A fixed steel pin, 1.99 mm across, carries two of the gears in our servo. Its foot has to be held in a glass-filled plastic floor only 1.4 mm thick, and the plastic would give way round so thin a pin. Design the part that goes between them.

With the top of the floor as z = 0: the motor's steel face lies directly under the floor, at z = -1.4 mm, and partly beneath the pin. The lowest gear turns on the pin with its underside at z = 0.25 mm; it needs something smooth to rest on and 0.05 mm of float.

The pin must not turn or work upward. At stall it pushes sideways on its foot with about 220 N, for up to 2 s at a time and in either direction. The hole in the floor can be cut to any size up to 6 mm. Quantity: 3,000 a year.

Straight in the floor, the pin would press on the plastic with 220 / (1.99 x 1.4) = 79 MPa. A 5 mm bush bears on the 1.15 mm of its body above the lead-in chamfer, which brings that down to 220 / (5 x 1.15) = 38 MPa, so that sets the diameter.

Brass suits it: it turns easily, and the greased steel gear can rub on it. The bush is turned from rod, 5.02 mm outside for a press fit in the floor. Its bore is sized to 1.98 mm, 0.01 mm tight on the pin, which stops the pin from turning.

The body is 1.35 mm long. That uses nearly the whole floor yet ends 0.05 mm short of the motor's face. On top, a flange 0.2 mm thick and 5.8 mm across stops the bush at the right depth and is the gear's thrust face, with the 0.05 mm of float left over. A 0.2 mm chamfer leads the body into its hole, and a 0.1 mm one leads in the pin.

The part in build123d (millimetres):

```python
"""Pin seat. Grips the foot of the fixed pin."""

from build123d import *

LEAD_IN = 0.2
PRESS = 0.02
PIN_D = 1.99
BORE_LEAD_IN = 0.1
BUSH_FLANGE = 0.4
BUSH_FLANGE_T = 0.2
PIN_SEAT_D, PIN_SEAT_L = 5, 1.35  # spreads the pin's load in the floor


def section(points):
    """A face in the XZ plane from (radius, z) points, to revolve about z."""
    with BuildSketch(Plane.XZ) as sketch:
        Polygon(*points, align=None)
    return sketch.sketch


diameter = PIN_SEAT_D
length = PIN_SEAT_L
bore = PIN_D - PRESS / 2

r, flange = (diameter + PRESS) / 2, diameter / 2 + BUSH_FLANGE
with BuildPart() as bush:
    revolve(section([(bore / 2, -length), (r - LEAD_IN, -length), (r, LEAD_IN - length), (r, 0), (flange, 0), (flange, BUSH_FLANGE_T),
                     (bore / 2 + BORE_LEAD_IN, BUSH_FLANGE_T), (bore / 2, BUSH_FLANGE_T - BORE_LEAD_IN)]))

result = bush.part
```
